On the rear end of a small motor's rotor sits a ring magnet that tells three Hall sensors where the rotor is. Please design the piece that carries this ring on the shaft.

Distances count from the rear end of the rotor's steel core, going away from it. The shaft is 6.47 mm in diameter here. The ring is 17 mm outside, 12 mm inside and 2.5 mm thick, with four poles on its face; that face must lie 4.4 mm from the core, toward the sensors. The ring is magnetised on the finished rotor, in one fixture with the core's magnets, so that their poles line up. The winding's insulators leave a free space of 19 mm diameter around the axis. The core carries strong magnets, whose field should not be led into the ring.

The rotor turns at 4,300 rpm under its rated load and at about 6,000 rpm without load on a full battery, and the piece carries no torque beyond the ring's own inertia. It works in a dry housing near a winding at 100 °C. Quantity: 30,000 a year.

A steel holder would lead the core's field into the sensor ring, so the material has to be non-magnetic. Free-cutting brass C360 turns quickly from bar and suits a small stepped bush.

The bush is 4.4 mm long and stands against the core, and the ring stops on its shoulder, so the shoulder's thickness and the ring's own set the ring's face: 1.9 + 2.5 = 4.4 mm from the core. A seat of 11.9 mm diameter and 2.5 mm length takes the ring with 0.05 mm all round for adhesive. Behind it, a shoulder of 14 mm diameter and 1.9 mm thickness stops the ring and keeps it off the core.

The bore is 6.5 mm, a slip fit on the shaft with 0.03 mm for the bond. With no working torque to carry, and the ring's poles set only on the finished rotor, it needs no key or press fit. Lead-ins of 0.3 mm at both ends of the bore and at the seat's edge help the parts on.

The model, in CadQuery:

```python
"""Magnet holder. Carries the sensor ring, against the core's rear end.

z = 0 is the end toward the sensors, level with the ring's face; z runs toward the core, which lies at z = 4.4.
STACK_Y and SENSOR_Y are the places of the core's rear end and of the ring's face, from the motor's rear face.
"""

import cadquery as cq

STACK_Y = 12
ROTOR_SEAT_D = 6.5
BOND = 0.05
SENSOR_Y = 7.6
SENSOR_BORE = 12
SENSOR_T = 2.5
HOLDER_D = 14
LEAD_IN = 0.3


def half_section(*corners):
    """Half of a round piece's section, through corners (radius, z)."""
    return cq.Workplane("XZ").polyline(corners).close()


def rotor_bore(length):
    """The bore of a piece on the rotor's seat, with a lead-in at each end."""
    r = ROTOR_SEAT_D / 2
    return half_section((0, 0), (r + LEAD_IN, 0), (r, LEAD_IN), (r, length - LEAD_IN), (r + LEAD_IN, length), (0, length))


seat, end = SENSOR_BORE / 2 - BOND, STACK_Y - SENSOR_Y
holder = (
    half_section((0, 0), (seat - LEAD_IN, 0), (seat, LEAD_IN), (seat, SENSOR_T), (HOLDER_D / 2, SENSOR_T), (HOLDER_D / 2, end), (0, end))
    .revolve(360, (0, 0, 0), (0, 1, 0))
    .cut(rotor_bore(end).revolve(360, (0, 0, 0), (0, 1, 0)))
)

result = holder
```
